- Needed: 6,000 a year, to join a robot's arm tube to a joint housing.
- Datum: z = 0 at the edge of a 116 mm sealing band, z toward the tube. The band's lip presses on a flat face at radius 57.
- Housing side: a mating rim with its face at z −7. It has V-hollows every 18°, 1.5 mm deep, with flanks at 30° to the face; at 0° there is a slot instead, 7 wide and 3.8 deep.
- A clamp with a V-groove draws both rims together. It needs a 93 mm rim, an 88 mm neck and a 30° back that starts 2.5 mm from the face.
- Tube: 85 mm outside, bored to 75.6 for 31 mm, its end at z 22. At 0° a keyway 3.04 wide, 1.9 deep and 6 long.
- Wires and a 9.6 mm square plug pass through.
- Peak load 250 Nm, in bending or twist.

The collar has to turn a toothed 93 mm rim into a plain tube end without losing the angle between them. I turn it from 6061-T6, mill the teeth and anodise it.

Nineteen V-teeth stand 1.1 mm high in the 1.5 mm hollows, so they bear on their flanks and not on their crests. The tooth at 0° is 6 mm wide and 3.5 mm high. It enters only the slot, so the joint closes in one position.

The other end is a spigot of 75.5 mm, 30 mm long, bonded in the tube with a 0.05 mm glue line. Bending of 250 Nm shears the glue by 250,000/(π × 37.75² × 30) = 1.9 MPa. A 3 mm dowel 4 mm past the shoulder enters the keyway and sets the angle while the glue cures.

Between the two the outside runs from 116 to 85 mm in a cone with an 8 mm radius at its foot. The bore narrows from 82.5 to 68 mm, ample for the plug.

CAD program (CadQuery, mm):

```python
"""Upper collar."""

import cadquery as cq
from math import atan2, cos, radians, sin, tan

LARGE_R = 58
LARGE_GAP = 14
BOLT = 4
FLANGE_BOLT_R = 37.5
RECESS_R = FLANGE_BOLT_R + BOLT / 2 + 1.75
LEAD = 0.4
PRESS = 0.015
BOND = 0.05
RIM_BORE_R, RIM_NECK_R, RIM_R, RIM_TIP, RIM_LENGTH = RECESS_R, 44, 46.5, 2.5, LARGE_GAP / 2
TEETH_COUNT, TEETH_FLANK, TEETH_DEPTH, TEETH_REACH, TEETH_RELIEF = 20, 30, 1.5, 1.1, 0.2
ODD_W, ODD_HIGH, ODD_LEAD, ODD_CHAMFER = 6, 3.5, 0.5, 2  # out of its slot, the tall tooth holds the rims too far apart for the clamp
DOWEL = 3
DOWEL_LEN = 8
LAP_BORED, LAP_DOWEL_AT = 0.3, 4
UPPER_R, UPPER_WALL, UPPER_LAND, UPPER_CONE, UPPER_BLEND = 42.5, 5, 4, 18, 8
UPPER_FLARE, UPPER_LAP, UPPER_BORE_R = 22, 30, 34


def slope(degrees):
    return tan(radians(degrees))


def tooth_half_width(height):
    return (TEETH_DEPTH - height) / slope(TEETH_FLANK)


def tooth_ring():
    """V-teeth that point along z from the coupling's plane, with the odd one on x."""
    odd_top = ODD_W / 2 - ODD_LEAD / slope(TEETH_FLANK)
    teeth = (
        cq.Workplane("YZ")
        .polyline([
            (ODD_W / 2, -TEETH_RELIEF), (ODD_W / 2, ODD_HIGH - ODD_LEAD), (odd_top, ODD_HIGH),
            (-odd_top, ODD_HIGH), (-ODD_W / 2, ODD_HIGH - ODD_LEAD), (-ODD_W / 2, -TEETH_RELIEF),
        ])
        .close()
        .extrude(RIM_R + 1)
    )
    low, high = tooth_half_width(-TEETH_RELIEF), tooth_half_width(TEETH_REACH)
    tooth = (
        cq.Workplane("YZ", origin=(RIM_BORE_R - 2, 0, 0))
        .polyline([(-low, -TEETH_RELIEF), (low, -TEETH_RELIEF), (high, TEETH_REACH), (-high, TEETH_REACH)])
        .close()
        .extrude(RIM_R - RIM_BORE_R + 3)
    )
    for k in range(1, TEETH_COUNT):
        teeth = teeth.union(tooth.rotate((0, 0, 0), (0, 0, 1), k * 360 / TEETH_COUNT))
    envelope = (
        cq.Workplane("XZ")
        .polyline([
            (RIM_BORE_R, -1), (RIM_R, -1), (RIM_R, ODD_HIGH - ODD_CHAMFER),
            (RIM_R - ODD_CHAMFER, ODD_HIGH), (RIM_BORE_R, ODD_HIGH),
        ])
        .close()
        .revolve(360, (0, 0, 0), (0, 1, 0))
    )
    return teeth.intersect(envelope.rotate((0, 0, 0), (0, 0, 1), 180 / TEETH_COUNT))


lap_bore_r = UPPER_R - UPPER_WALL + LAP_BORED
lap_r = lap_bore_r - BOND
end = UPPER_FLARE + UPPER_LAP
rim_back = RIM_TIP + (RIM_R - RIM_NECK_R) * slope(TEETH_FLANK)

# The blend between the flare's cone and the tube's radius
lean = atan2(LARGE_R - UPPER_R, UPPER_CONE - UPPER_LAND)
blend_r = UPPER_R + UPPER_BLEND
blend_z = UPPER_CONE + UPPER_BLEND * tan(lean / 2)

collar = (
    cq.Workplane("XZ")
    # The clamp rim from its face to its neck; its back slopes at 30 degrees
    .moveTo(RIM_R, TEETH_RELIEF - RIM_LENGTH)
    .lineTo(RIM_R, RIM_TIP - RIM_LENGTH)
    .lineTo(RIM_NECK_R, rim_back - RIM_LENGTH)
    .lineTo(RIM_NECK_R, 0)
    # From the band's edge over the flare to the spigot that is bonded in the tube
    .lineTo(LARGE_R - LEAD, 0)
    .lineTo(LARGE_R, LEAD)
    .lineTo(LARGE_R, UPPER_LAND)
    .lineTo(blend_r - UPPER_BLEND * cos(lean), blend_z - UPPER_BLEND * sin(lean))
    .threePointArc(
        (blend_r - UPPER_BLEND * cos(lean / 2), blend_z - UPPER_BLEND * sin(lean / 2)),
        (UPPER_R, blend_z),
    )
    .lineTo(UPPER_R, UPPER_FLARE)
    .lineTo(lap_r, UPPER_FLARE)
    .lineTo(lap_r, end - 0.8)
    .lineTo(lap_r - 0.8, end)
    # The bore
    .lineTo(UPPER_BORE_R, end)
    .lineTo(UPPER_BORE_R, UPPER_CONE - 3)
    .lineTo(RIM_BORE_R, UPPER_LAND + 3)
    .lineTo(RIM_BORE_R, TEETH_RELIEF - RIM_LENGTH)
    .close()
    .revolve(360, (0, 0, 0), (0, 1, 0))
    .rotate((0, 0, 0), (0, 0, 1), -180 / TEETH_COUNT)
)

teeth = tooth_ring().rotate((0, 0, 0), (1, 0, 0), 180).translate((0, 0, -RIM_LENGTH))
collar = collar.union(teeth, clean=False)

# Where the dowel leaves the collar's bonded land
dowel_hole = (
    cq.Workplane("YZ", origin=(lap_bore_r, 0, UPPER_FLARE + LAP_DOWEL_AT))
    .circle((DOWEL - PRESS) / 2)
    .extrude(-DOWEL_LEN)
)
result = collar.cut(dowel_hole, clean=False)
```
